Between the steel pinion and the steel rack that move a grinder's table by hand, an idler gear bridges the height and makes a clockwise turn of the handwheel send the table to the right. From the idler's axis, the 17-tooth pinion's axis lies 25.5 mm below and the rack's pitch line 12.75 mm above; both have teeth of module 1.5, 12 mm wide and in one plane, and pass on up to 173 N in either direction. The gear turns on a fixed 10 mm stud with a sintered bush of 10 x 14 x 12 mm, between two faces 12.4 mm apart, gets grease only twice a year, and is needed 300 times a year.

The distances to pinion and rack both give a pitch radius of 12.75 mm, which is 17 teeth of module 1.5. The width of 12 mm matches both neighbours and leaves 0.2 mm on each side between the two faces.

What is left to choose is the material. Pinion and rack are steel, and a third steel gear could scuff when the grease runs thin. Bronze runs better on steel, and if something has to wear, this small gear is easier to replace than the rack. The load bends each tooth one way at the pinion and the other way at the rack, by about 173 / (12 x 1.5 x 0.3) = 32 N/mm², which aluminium bronze stands easily.

The 14 mm bore takes the bush as a press fit and leaves 3.9 mm of metal under the teeth. The gear is turned and reamed on the bar, parted off and hobbed.

The part in build123d (millimetres):

```python
"""Idler gear."""

from math import acos, cos, degrees, pi, radians, sin, tan
from build123d import *

UP = (0, 0, 1)
DOWN = (0, 0, -1)
RIGHT = (1, 0, 0)
BACK = (0, 1, 0)
ORIGIN, SIDES = (0, 0, 0), (-1, 1)
CUT, BASED = Mode.SUBTRACT, (Align.CENTER, Align.CENTER, Align.MIN)
MODULE = 1.5
BACKLASH = 0.1
GEAR_FACE = 12
PINION_TEETH = 17
IDLER_BUSH_D = 14


def facing(at, way=UP, turn=0):
    """A place whose z axis points the given way."""
    return Plane(at, x_dir=BACK if way[0] else RIGHT, z_dir=way).location * Rot(0, 0, turn)


def polar(r, angle):
    return r * cos(radians(angle)), r * sin(radians(angle))


def bosses(d, length, places=(ORIGIN,), way=UP, mode=Mode.ADD):
    with Locations(*[place if isinstance(place, Location) else facing(place, way) for place in places]):
        Cylinder(d / 2, length, align=BASED, mode=mode)


def holes(d, depth, places=(ORIGIN,), way=DOWN):
    bosses(d, depth, places, way, CUT)


def gear_outline(teeth):
    """20 degree involute teeth, the first on +x."""
    pitch_r = MODULE * teeth / 2
    base_r, root_r, tip_r = pitch_r * cos(radians(20)), pitch_r - 1.25 * MODULE, pitch_r + MODULE

    def half_angle(r):
        pressure = acos(min(base_r / r, 1))
        return degrees((pi * MODULE / 2 - BACKLASH) / (2 * pitch_r) + tan(radians(20)) - radians(20) - tan(pressure) + pressure)

    start_r = max(base_r, root_r)
    radii = [start_r + (tip_r - start_r) * (k / 4) ** 1.5 for k in range(5)]
    with BuildSketch() as sketch:
        with BuildLine():
            for middle in (360 * k / teeth for k in range(teeth)):
                flanks = [[polar(r, middle + side * half_angle(r)) for r in radii] for side in SIDES]
                roots = [polar(root_r, middle + side * half_angle(root_r)) for side in SIDES]
                for root, flank in zip(roots, flanks):
                    Spline(*flank)
                    if root_r < base_r:
                        Line(root, flank[0])
                ThreePointArc(flanks[0][-1], polar(tip_r, middle), flanks[1][-1])
                ThreePointArc(roots[1], polar(root_r, middle + 180 / teeth), polar(root_r, middle + 360 / teeth - half_angle(root_r)))
        make_face()
    return sketch.sketch


with BuildPart() as gear:
    extrude(gear_outline(PINION_TEETH), GEAR_FACE, dir=DOWN)
    holes(IDLER_BUSH_D, GEAR_FACE)

result = gear.part
```
